Two openings, one on each side of a robot's forearm, need closing against coolant spray. One design should serve both.

Each opening has a flat land, 252 mm long and 110 mm high, with fully round ends of 55 mm radius. M3 threads lie 50.5 mm above and below the centre line: one pair at the centre of the front round end, one 71 mm behind it and one 142 mm behind it. On the land lies a soft sponge gasket. A steel ring 2 mm high and 6 mm across at each screw sets its squeezed height.

What lies inside, a running belt drive on one side and moving cables on the other, stands up to 5.9 mm above the land. Trainees will lean on the cover and knock it. Edges must be safe for hands, and no screw head may stand out. We need 600 a year.

The cover is a shallow tray that must take knocks. It is sand-cast in A356 with a 3.5 mm wall, then faced, drilled and painted black. Top and bottom are alike, so the same casting turned over fits the other side, and 600 pieces share one pattern.

Its rim follows the land, 252 × 110 mm, and is milled flat to sit on the steel rings. The tray is 9 mm high outside and 5.5 mm deep inside. With the 2 mm rings, that gives 7.5 mm above the land, 1.6 mm clear of the moving parts.

The outer edge has a 6 mm radius for hands. Milling leaves the edges of the notches and the rim sharp enough to cut a hand, so a chamfer cutter breaks them by 0.3 mm before painting. The program notes this break and doesn't draw it. Each screw sits in a notch milled down to 3 mm above the rim, which sinks the head below the cover's top. Round the notches the casting is left solid, so each screw clamps straight through metal onto its ring.

The part in CadQuery (millimetres):

```python
"""Forearm cover. Y points out of the opening: the land lies at y = 72, the milled rim at y = 74.
x = z = 0 is the centre of the front round end, with +X to the front and +Z up."""

import math
import cadquery as cq

STOCK = 2
GASKET_SPACER = (3.2, 6, 2)
CLEARANCE = {3: 3.4, 4: 4.5, 5: 5.5, 6: 6.6, 8: 9, 10: 11}

RING = (100, 110, 19)
FOREARM_LAND = 72
FOREARM_COVER = 83
FOREARM_SEAT = 77
FOREARM_SIDE = [(0, 0, RING[1] / 2), (-142, 0, RING[1] / 2)]
FOREARM_SCREWS = [(x, z) for x in (0, -71, -142) for z in (-50.5, 50.5)]
COVER_WALL = 3.5
FAR = 500
FOREARM_RIM = FOREARM_LAND + GASKET_SPACER[2]


def level(y, x=0):
    """A workplane across the opening, with local x along X and local y along Z. Extrude by a negative length to go out."""
    return cq.Workplane("XZ", origin=(x, y, 0))


def notches(width, low, high):
    """Slots that run from the screws out through the side of the cover."""
    reach = 10
    middles = [(x, z + math.copysign(reach / 2, z)) for x, z in FOREARM_SCREWS]
    return level(low).pushPoints(middles).slot2D(reach + width, width, 90).extrude(low - high)


def forearm_dome(wall, low):
    (front, _, radius), (back, _, _) = FOREARM_SIDE
    length, top = front - back, FOREARM_COVER - wall
    r0, r1 = radius - wall, radius - wall - 0.5
    return (
        level(low, (front + back) / 2)
        .slot2D(length + 2 * r0, 2 * r0)
        .workplane(offset=low - top)
        .slot2D(length + 2 * r1, 2 * r1)
        .loft(ruled=True)
        .faces(">Y")
        .edges()
        .fillet(6 - wall)
    )


skin = forearm_dome(0, FOREARM_RIM - STOCK)
screw_lugs = notches(2 * 6.5, 0, FAR)
room = forearm_dome(COVER_WALL, FOREARM_RIM - 2 * STOCK).cut(screw_lugs)

rim = level(FOREARM_RIM, -70).rect(340, 124).extrude(STOCK)
screw_holes = (
    level(FOREARM_RIM)
    .pushPoints(FOREARM_SCREWS)
    .circle(CLEARANCE[3] / 2)
    .extrude(FOREARM_RIM - FOREARM_SEAT - 1)
)
screw_notches = notches(6, FOREARM_SEAT, FOREARM_COVER + 1)

result = skin.cut(room).cut(rim).cut(screw_holes).cut(screw_notches)
```
